The round floating disc that a trowelling robot presses and turns on fresh concrete.

Datum: centre of the underside.
- A driving cross sits above, with arms that reach to radius 398 and are 20 wide at the tips, their undersides 22 up. It engages four steel clips welded on this part at radius 381; their feet reach to radius 399 and need a flat seat.
- Four blades, from 120 to 350 out along the arms, lie on the upper face and spread the load.
- A guard 890 across covers it, except toward the robot, where the guard is cut off straight at 322 from the disc's axis to clear the tracks, and under its openings: four windows 110 wide, and a slot 200 wide on the head's far side; its lowest parts are 66 up.
- Load: 510 N down, 90 Nm of torque, 150 rpm.
- It is drawn sideways and forwards over soft concrete and must not dig in.
- Wet, abrasive cement; it is taken off for cleaning.
- 100 a year, with no press tool.

To float, the disc must be wide, flat and turned up at its edge. The outside is 880, just inside the guard's round edge. Toward the robot the disc stands 440 - 322 = 118 out past the guard's straight edge, and its turning lip is bare there, as are the cross's tips and the clips. The guard's windows and slot also let a hand or foot through to the turning cross. Nobody may step or reach in between head and tracks, or through the guard, until the robot is switched off at its isolator and the disc stands still. The underside is flat to radius 400, which seats the clips' feet and spreads 510 N over 0.5 m²: 1 kPa.

From there the rim curves up, 30 radius inside, into a lip at 35 degrees. The lip ends 23 above the slab, so the pan rides up over ridges whichever way it is drawn, and it stays well below the guard.

The sheet is 2.5 mm DC01, a soft steel that spins easily and welds to the clips. The blades above keep the flat from bowing.

The shape is fully round, so spinning forms it over a simple chuck, with no press tool. There is no hole in the middle, so no concrete comes up through it.

CAD program (FreeCAD, mm):

```python
"""Pan."""

from math import cos, radians, sin, tan

import FreeCAD as App
import Part
from FreeCAD import Vector

PAN_R, PAN_T, PAN_FLAT, PAN_LIP = 440, 2.5, 410, 35


def rounded(*points):
    """A face through (x, z) corners; a third number rounds that corner."""
    spots, stops = [Vector(p[0], 0, p[1]) for p in points], []
    for i, p in enumerate(points):
        here = spots[i]
        if len(p) < 3:
            stops.append([here])
            continue
        a = (spots[i - 1] - here).normalize()
        b = (spots[(i + 1) % len(spots)] - here).normalize()
        half = a.getAngle(b) / 2
        middle = (a + b).normalize()
        stops.append([
            here + a * (p[2] / tan(half)),
            here + middle * (p[2] / sin(half) - p[2]),
            here + b * (p[2] / tan(half)),
        ])
    edges = []
    for stop, following in zip(stops, stops[1:] + stops[:1]):
        if len(stop) == 3:
            edges.append(Part.Arc(*stop).toShape())
        if (following[0] - stop[-1]).Length > 1e-6:
            edges.append(Part.LineSegment(stop[-1], following[0]).toShape())
    return Part.Face(Part.Wire(edges))


PAN_BEND = 30


def make_pan():
    lip = radians(PAN_LIP)
    rise, flat = (PAN_R - PAN_FLAT) * tan(lip), PAN_FLAT - PAN_T * tan(lip / 2)
    profile = rounded(
        (0, 0),
        (PAN_FLAT, 0, PAN_BEND + PAN_T),
        (PAN_R, rise),
        (PAN_R - PAN_T * sin(lip), rise + PAN_T * cos(lip)),
        (flat, PAN_T, PAN_BEND),
        (0, PAN_T),
    )
    return profile.revolve(Vector(0, 0, 0), Vector(0, 0, 1), 360)


result = make_pan()
Part.show(result)
```
